In a spray head, gas at up to 6 bar flows down round a 0.48 mm syringe needle. This part joins the gas supply, the needle's guide and the spray cap on one axis. Heights are from the underside of the fork that holds it, in mm.

- Fork: 10 thick, with an open jaw 10 wide. An M3 set screw presses from the side at mid-thickness.
- Above: a guide with an M8 × 0.75 thread, 6 long, seals with its 12 head at height 18.
- Below: a cap with a shoulder at −26.8. From there up it has a pilot of 8.17 diameter for 3.5, an O-ring 6.5 × 1 up to 5, and an M8 × 0.75 thread up to 10.5. It is turned up by as much as 0.8 for setting.
- Gas: an M5 fitting with a gasket, thread 3 long, on the left at −9.
- A plate stands 10 behind the axis.
- Solvents. 150 a year.

Needle, guide and cap must share an axis, so this is a turned part, in stainless 303 for the solvents. It is worked from both ends, then the gas port is milled.

It is 14 mm in diameter and 44 mm long, which keeps 3 mm from the plate behind. A neck of 9.94 mm slides into the fork's jaw. At 10.2 mm long it has 0.2 mm of play; its upper shoulder carries the part and the set screw holds it there.

The lower end has an 8.2 mm seat, 5.5 mm deep. It pilots the cap within 0.03 mm and seals the O-ring through the whole 0.8 mm of setting. The M8 × 0.75 thread follows above. The upper thread is 7.5 mm deep for the guide's 6 mm.

A 3 mm bore joins the two and leaves room for gas round the needle. The port has a flat 6 mm from the axis, 7.2 mm wide for the gasket, and its drilling breaks into the bore.

CAD program (CadQuery, mm):

```python
"""Nozzle body."""

import cadquery as cq

FORK_Z = 128
FORK_T = 10
NOZZLE_D, NECK_D, NOZZLE_BOTTOM, NOZZLE_TOP, PORT_Z, PORT_FLAT = 14, 10, 102, 146, 119, 6
GAS_BORE = 3
FINE_D = 8
FINE_PITCH = 0.75
RING_SEAT_D = 8.2
PITCH = {2: 0.4, 2.5: 0.45, 3: 0.5, 4: 0.7, 5: 0.8, 6: 1, 10: 1.5}


def turned(profile):
    """Revolves (diameter, z) corners about Z."""
    return cq.Workplane("XZ").polyline([(d / 2, z) for d, z in profile]).close().revolve(360, (0, 0, 0), (0, 1, 0))


EDGE = 0.3
NOZZLE_L, NECK = NOZZLE_TOP - NOZZLE_BOTTOM, (FORK_Z - 0.2 - NOZZLE_BOTTOM, FORK_Z + FORK_T - NOZZLE_BOTTOM)
GUIDE_DEPTH, CAP_TAP, RING_SEAT, PORT_FLAT_L, PORT_THREAD_L = 6, 12, 5.5, 10, 4.2
NECK_TURNED, FINE_CORE, CORE_DEPTH = NECK_D - 0.06, FINE_D - FINE_PITCH, CAP_TAP + 2 * FINE_PITCH
GUIDE_TAP = NOZZLE_L - GUIDE_DEPTH - 2 * FINE_PITCH
GUIDE_FLOOR = GUIDE_TAP - 2 * FINE_PITCH
PORT_AT, PORT_DEPTH = PORT_Z - NOZZLE_BOTTOM, PORT_FLAT - 0.4


def make_nozzle_body():
    """Gas enters by the M5 port and runs down round the needle. The origin is the middle of the lower end, 26 below the fork's underside; FORK_Z, NOZZLE_BOTTOM, NOZZLE_TOP and PORT_Z are heights from the bench."""
    body = turned([(RING_SEAT_D + 2 * EDGE, 0), (NOZZLE_D - 2 * EDGE, 0), (NOZZLE_D, EDGE), (NOZZLE_D, NECK[0]), (NECK_TURNED, NECK[0]), (NECK_TURNED, NECK[1]), (NOZZLE_D, NECK[1]),
                   (NOZZLE_D, NOZZLE_L - EDGE), (NOZZLE_D - 2 * EDGE, NOZZLE_L), (FINE_D + 2 * EDGE, NOZZLE_L), (FINE_D, NOZZLE_L - EDGE), (FINE_D, GUIDE_TAP), (FINE_CORE, GUIDE_TAP),
                   (FINE_CORE, GUIDE_FLOOR), (GAS_BORE, GUIDE_FLOOR), (GAS_BORE, CORE_DEPTH), (FINE_CORE, CORE_DEPTH), (FINE_CORE, CAP_TAP), (FINE_D, CAP_TAP), (FINE_D, RING_SEAT), (RING_SEAT_D, RING_SEAT), (RING_SEAT_D, EDGE)])
    port = cq.Workplane("YZ", origin=(-PORT_FLAT, 0, PORT_AT))
    body = body.cut(port.rect(2 * NOZZLE_D, PORT_FLAT_L).extrude(PORT_FLAT - NOZZLE_D))
    body = body.cut(port.circle(5 / 2).extrude(PORT_THREAD_L))
    body = body.cut(port.circle((5 - PITCH[5]) / 2).extrude(PORT_DEPTH))
    return body


result = make_nozzle_body()
```
